Under the drone hangs a 4.8 kg fuel cell module, and this plate joins it to the rails. Use the module's middle as origin. Above, four rail clamps stand on the plate at x ±70, y ±70; each has two M3 threads, 5.5 mm either side in y. Below, two arches that carry the module take M4 screws from above at x ±42, y ±56. Four heavy leads rise from terminals at y 0, x ±14 and ±42, and must pass through. A cord grip above them is held from below by thread-forming 2.9 mm screws at x ±58, y 5.5. A hard landing reaches 8.5 g. 40 a year, outdoors, and as light as you can make it.

A hard landing makes the module pull with 4.8 × 9.81 × 8.5 = 400 N, or 100 N at each corner. The arch's screw is 28 mm inboard of the clamp, so the sheet bends there with 2.8 N m. Over about 40 mm of net width, 1.5 mm sheet sees 190 MPa. 7075-T6, with a yield near 500 MPa, has a good margin; ordinary 6061 would have little.

So the plate is routed from 1.5 mm 7075 sheet, 160 × 180 mm. An opening of 104 × 92 mm passes the leads and leaves a frame, whose ends still hold the cord grip's screws. Six slots, 20 × 9 mm, lighten the two broad sides. Should the full moment run on between the arches' screws, the 35 mm of width left beside a slot would see 213 MPa, which 7075 still bears with ease.

CAD program (OpenSCAD, mm):

```openscad
// Module plate. x and y run from the module's middle; z = 0 lies on the plate's underside, 90.5 mm above that middle.

$fn = 96;
eps = 0.01;

TOP_PLATE = 1.5;
CLEAR3 = 3.4;
CLEAR4 = 4.5;
RAIL_Y = 70;
CLAMP_SCREW = 5.5;
CELL_PLATE = [160, 180, 8];    // width, height, corner radius
CELL_CLAMP_X = 70;
CELL_HATCH = [104, 92, 12];    // width, height, corner radius
ARCH_Y = 56;
ARCH_SCREW = 42;
GRIP_FEET = [[-58, 5.5], [58, 5.5]];
CELL_CLAMP_HOLES = [for (x = [CELL_CLAMP_X, -CELL_CLAMP_X], y = [RAIL_Y, -RAIL_Y], s = [-1, 1]) [x, y + s * CLAMP_SCREW]];
ARCH_HOLES = [for (y = [ARCH_Y, -ARCH_Y], x = [ARCH_SCREW, -ARCH_SCREW]) [x, y]];
MODULE_DRILLS = [[CLEAR3, concat(CELL_CLAMP_HOLES, GRIP_FEET)], [CLEAR4, ARCH_HOLES]];

module rounded_rectangle(size) {
    r = size[2];
    offset(r = r)
        square([size[0] - 2 * r, size[1] - 2 * r], center = true);
}

module slot(length, width) {
    hull()
        for (s = [-1, 1])
            translate([s * (length - width) / 2, 0])
                circle(d = width);
}

linear_extrude(height = TOP_PLATE)
    difference() {
        rounded_rectangle(CELL_PLATE);
        rounded_rectangle(CELL_HATCH);
        for (x = [-26, 0, 26], s = [-1, 1])
            translate([x, s * (RAIL_Y + 8)])
                slot(20, 9);
        for (drill = MODULE_DRILLS, place = drill[1])
            translate(place)
                circle(d = drill[0]);
    }
```
